Output shaft of a side-brush drive, standing upright in a greased gearbox; z is height above the floor.

An acetal pinion of 12 teeth, module 0.5, 20 degrees, shift +0.3, drives it from an axis 12.5 mm away at 38:12. The gear has room from z 23.3, where it rests on an acetal thrust face, to z 26.3. A fixed 2 mm steel pin comes down the axis to z 23.5 and should steady the top. Below, an acetal bearing narrows from 7.3 mm at z 23 to 7.1 mm at z 14.7.

The brush hub plugs on from below. It has a hexagonal socket, 5.16 mm across flats at its mouth at z 14.3, reaching down to z 8. A 2.2 mm thread-forming screw comes up through it to z 15.9; the owner undoes it to change brushes.

The spindle turns at 151 rpm with up to 0.08 N m, and a jammed brush pulls 3 N sideways. Two per robot, 120,000 a year.

Gear, journal and hexagon carry the same torque, so I mould them as one piece, which saves a press fit. It is PA6, since pinion and bearing are acetal and unlike plastics wear less.

The gear has 38 teeth, shifted −0.3 to suit the pinion at 12.5 mm centres. It is 2.8 mm wide, from z 23.4 to 26.2. At 0.08 N m its teeth carry 0.08 / 0.0095 = 8.4 N.

The journal tapers from 7.1 to 6.9 mm, which serves as draft and follows the bearing with 0.2 mm of play. The hexagon starts at 5.1 mm across flats and narrows downward with the socket, so the hub slides on easily and ends with 0.06 mm of play.

A 2.1 mm hole in the top takes 2.7 mm of the steel pin, which holds the spindle at both ends against a side pull. A cored hole from below takes the screw. Teeth and journal lie in one mould half, so they run true.

CAD program (CadQuery, mm):

```python
"""Brush spindle."""

import math
import cadquery as cq

FINE = 0.6  # draft of ribs, bosses and deep walls
SMALL, LARGE = 2.2, 2.9  # thread-forming screws
PILOT = {SMALL: 1.75, LARGE: 2.3}
SHIFT = 0.3
BACKLASH = 0.1
GEAR_PIN = 2
HUB_Z = (4.4, 14.5)
BRUSH_MODULE, BRUSH_TEETH = 0.5, 38  # the last of the drive's three 38:12 stages
BRUSH_GEAR_W = 2.8
BRUSH_GEAR_Z = 23.4
JOURNAL_D, BRUSH_HEX, BRUSH_HEX_Z = 7, 5, 8


def polar(r, angle, x=0, y=0):
    return x + r * math.cos(math.radians(angle)), y + r * math.sin(math.radians(angle))


def peg(at, d, z0, z1, draft=0):
    """A round boss or hole of diameter d at z0."""
    base, axis, high = cq.Vector(*at, z0), cq.Vector(0, 0, z1 - z0), abs(z1 - z0)
    if draft:
        body = cq.Solid.makeCone(d / 2, d / 2 - high * math.tan(math.radians(draft)), high, base, axis)
    else:
        body = cq.Solid.makeCylinder(d / 2, high, base, axis)
    return cq.Workplane(obj=body)


def pilot(at, screw, z0, z1):
    """A cored hole for a thread-forming screw, with its mouth at z0."""
    return peg(at, PILOT[screw], z0, z1, FINE)


def teeth(module, count, shift, tip=1.0):
    """Involute spur teeth of 20 degrees, the first on +x."""
    pitch, pressure = module * count / 2, math.radians(20)
    base, root, top = pitch * math.cos(pressure), pitch + module * (shift - 1.25), pitch + module * (shift + tip)
    involute = lambda a: math.tan(a) - a
    thick = module * (math.pi / 2 + 2 * shift * math.tan(pressure)) - BACKLASH / 2
    half = lambda r: math.degrees(thick / 2 / pitch + involute(pressure) - involute(math.acos(min(base / r, 1))))
    radii = [root + (top - root) * k / 5 for k in range(6)]
    outline = cq.Workplane("XY").moveTo(*polar(root, -half(root)))
    for middle in (360 * k / count for k in range(count)):
        rise = [polar(r, middle - half(r)) for r in radii]
        fall = [polar(r, middle + half(r)) for r in reversed(radii)]
        if middle:
            outline = outline.lineTo(*rise[0])
        outline = (
            outline.spline(rise[1:], includeCurrent=True)
            .lineTo(*fall[0])
            .spline(fall[1:], includeCurrent=True)
        )
    return outline.close()


gear = teeth(BRUSH_MODULE, BRUSH_TEETH, -SHIFT).extrude(BRUSH_GEAR_W).translate((0, 0, BRUSH_GEAR_Z))
journal = peg((0, 0), JOURNAL_D + 0.1, BRUSH_GEAR_Z, HUB_Z[1], FINE)
# the hexagon has a corner on +x and narrows downwards from the journal
drive = (
    cq.Workplane("XY")
    .polygon(6, (BRUSH_HEX + 0.1) / math.cos(math.radians(30)))
    .extrude(HUB_Z[1] - BRUSH_HEX_Z, taper=FINE)
    .mirror("XY")
    .translate((0, 0, HUB_Z[1]))
)

result = (
    gear.union(journal)
    .union(drive)
    .cut(pilot((0, 0), SMALL, BRUSH_HEX_Z, BRUSH_GEAR_Z))
    .cut(peg((0, 0), GEAR_PIN + 0.1, BRUSH_GEAR_Z - 1.2, 30))
)
```
